Design the plate from which a steered drive wheel hangs. Datum is the steering axis, x towards the robot's end.

**Mates**
- Side plates with inner faces at y = ±203; two cross ribs will stiffen it from below.
- Below: a bearing hub with an 80 mm spigot and 112 mm flange, ten M5 screws on a 97 mm circle.
- Above: a steering gearmotor at (114, 0), pilot 44, M6 threads on 28 x 68, its box reaching x = 148; an encoder at (0, 114), pilot 36, three M3 on 48; a slip ring on two M4 at (0, ±64).
- At radius 88: 6 mm stop pins at ±147°, M12 x 1 switches at ±139°.

A 196 mm gear turns 8 mm below. Room in x: -180 to 180.

**Load:** 3.6 kN upward on the hub, with 0.3 kN m of tilt. 400 a year.

The plate is 12 mm S355, laser-cut to 265 x 406 mm, then drilled and tapped in a jig. It fills the width between the side plates and reaches x = 150, so that the gearmotor's box stands on it.

Check without the ribs: 3.6 kN in the middle of a 406 mm span gives 365 N m, and the tilt adds up to 150. Through the hub's bore, the gearmotor's pilot and two screw holes, about 130 mm of width is left: some 170 MPa, half the yield of S355. The ribs add stiffness.

Welding to side plates and ribs warps the plate. So the hub's seat, 116 mm wide and 1 mm deep, and the three pilot bores are finished afterwards. That keeps the bearing flat and both pinions at 114 mm from the gear's axis.

The screws of gearmotor and encoder are countersunk into the underside, which keeps the space over the gear free. Four 9 mm holes near the corners take cable ties.

The model, in CadQuery:

```python
"""Rocker plate.

The steering axis is at x = y = 0, and z counts from the floor. DRIVE_X, ROCKER_X0 and ROCKER_X1 count from the robot's middle.
"""

import math
import cadquery as cq

SLEW_D = 80  # bore
SLEW_N = 10  # screws that hold the hub
SLEW_PCI = 97  # these screws' circle
DRIVE_X = 600
CHEEK_Y = 203
ROCKER_Z, ROCKER_T, ROCKER_X0, ROCKER_X1 = 199, 12, 485, 750
HUB_SEAT = (116, 1)  # milled into the plate's underside after welding
STEER_MODULE, STEER_TEETH = 2, (18, 96)
PINION_R = STEER_MODULE * sum(STEER_TEETH) / 2
SLIP_RING_EARS = [(0, 64), (0, -64)]
DOG_R, STOP_PIN_ANGLE, SWITCH_ANGLE = 88, 147, 139  # the gear carries a 6 mm pin at this radius, the dog: a switch sees it at 136 degrees, a stop pin halts it at 143
WORM_PILOT, WORM_HOLES, ENCODER_PILOT, ENCODER_CIRCLE = 44, (28, 68), 36, 48
TIE_HOLES = [(-95, -180), (-95, 180), (125, -180), (125, 180)]
LEAD_IN = 0.5
CLEAR = {3: 3.4, 4: 4.5, 5: 5.5, 6: 6.6, 8: 9, 10: 11, 12: 13.5}
SUNK_HEAD = 2.24
DOWEL_HOLE = 5.98


def polar(r, angle):
    return r * math.cos(math.radians(angle)), r * math.sin(math.radians(angle))


STOP_PINS, STEER_SWITCHES = [polar(DOG_R, s * STOP_PIN_ANGLE) for s in (1, -1)], [polar(DOG_R, s * SWITCH_ANGLE) for s in (1, -1)]

plate = (
    cq.Workplane("XY", origin=(0, 0, ROCKER_Z))
    .center((ROCKER_X0 + ROCKER_X1) / 2 - DRIVE_X, 0)
    .rect(ROCKER_X1 - ROCKER_X0, 2 * CHEEK_Y)
    .extrude(ROCKER_T)
)

# hub seat and bore, from the underside
plate = plate.faces("<Z").workplane(origin=(0, 0, 0)).hole(*HUB_SEAT)
plate = (
    plate.faces("<Z").workplane(offset=-HUB_SEAT[1], origin=(0, 0, 0))
    .cskHole(SLEW_D, SLEW_D + 2 * LEAD_IN, 90)
)

# pilots with their lead-ins, from the top
plate = (
    plate.faces(">Z").workplane(origin=(PINION_R, 0, 0))
    .cskHole(WORM_PILOT, WORM_PILOT + 2 * LEAD_IN, 90)
)
plate = (
    plate.faces(">Z").workplane(origin=(0, PINION_R, 0))
    .cskHole(ENCODER_PILOT, ENCODER_PILOT + 2 * LEAD_IN, 90)
)

# plain holes
plate = (
    plate.faces(">Z").workplane(origin=(0, 0, 0))
    .polarArray(SLEW_PCI / 2, 0, 360, SLEW_N)
    .hole(CLEAR[5])
)
plate = plate.faces(">Z").workplane(origin=(0, 0, 0)).pushPoints(SLIP_RING_EARS).hole(4)
plate = plate.faces(">Z").workplane(origin=(0, 0, 0)).pushPoints(STOP_PINS).hole(DOWEL_HOLE)
plate = plate.faces(">Z").workplane(origin=(0, 0, 0)).pushPoints(STEER_SWITCHES).hole(12)
plate = plate.faces(">Z").workplane(origin=(0, 0, 0)).pushPoints(TIE_HOLES).hole(CLEAR[8])

# countersunk holes, from the underside, where the workplane's y runs along -y
plate = (
    plate.faces("<Z").workplane(origin=(PINION_R, 0, 0))
    .rarray(*WORM_HOLES, 2, 2)
    .cskHole(CLEAR[6], SUNK_HEAD * 6, 90)
)
plate = (
    plate.faces("<Z").workplane(origin=(0, PINION_R, 0))
    .polarArray(ENCODER_CIRCLE / 2, -90, 360, 3)
    .cskHole(CLEAR[3], SUNK_HEAD * 3, 90)
)

result = plate
```
